Two cup hoses join one main hose on each sliding carrier of a vacuum lifter. Design the junction.

It stands on the flat top of a 45 mm square steel sleeve, which is the datum, and must stay there when hoses get tugged. The cup hoses arrive from opposite sides, parallel to the sleeve's top, on G1/4 tails with 8 mm of thread and a 17 mm hexagon. Their hose clips need 14.5 mm of room from the hose's axis. The main hose leaves straight up on a G3/8 tail, with 8 mm of thread and a 19 mm hexagon. A post stands 28 mm from the junction's centre line. The air is at 0.8 bar of vacuum in a dusty shop. We need 60 a year.

A tee cut from solid bar needs no tooling and can be welded straight to the sleeve, so tugs on the hoses go into steel. I use 25 mm square S235, sawn 45 mm long, drilled and tapped, then zinc-plated with its carrier.

The side ports are one G1/4 hole right through, 16 mm above the sleeve, which clears the hose clips by 1.5 mm. Two tails screwed in 8 mm each leave 9 mm between them for the air.

From the top, 11 mm of G3/8 thread leads into a 9 mm bore that stops at the cross hole. More than 9 mm of solid metal stays below, so the weld never meets the air way. The 25 mm section leaves 4.2 mm of wall beside the larger thread and clears the post by 15.5 mm.

The part in FreeCAD (millimetres):

```python
"""Carrier block."""

import FreeCAD as App
import Part
from FreeCAD import Vector

Y = Vector(0, 1, 0)
Z = Vector(0, 0, 1)
# threads: (major diameter, core diameter)
G14 = (13.157, 11.8)
G38 = (16.662, 15.25)
BLOCK_BAR = 25
BLOCK_L = 45
BLOCK_PORT = 16


def bore(at, along, d, depth):
    """A flat-bottomed cutter, starting 1 mm outside the block."""
    return Part.makeCylinder(d / 2, depth + 1, at - along, along)


def drill(at, along, d, depth):
    """A drilled hole with the drill's point."""
    point = Part.makeCone(d / 2, 0, 0.3 * d, at + along * depth, along)
    return bore(at, along, d, depth).fuse(point)


def tapped(at, along, thread, depth, tap_depth=None):
    """Threads are plain, at the major diameter."""
    major, core = thread
    return drill(at, along, core, depth).fuse(bore(at, along, major, tap_depth or depth))


top = Vector(0, 0, BLOCK_L)
side = Vector(0, BLOCK_BAR / 2, BLOCK_PORT)

tee = Part.makeBox(BLOCK_BAR, BLOCK_BAR, BLOCK_L, Vector(-BLOCK_BAR / 2, -BLOCK_BAR / 2, 0))
tee = tee.cut(tapped(top, -Z, G38, 14, 11))
tee = tee.cut(drill(top, -Z, 9, BLOCK_L - BLOCK_PORT))
tee = tee.cut(tapped(side, -Y, G14, BLOCK_BAR + 4))

result = tee.removeSplitter()
Part.show(result)
```
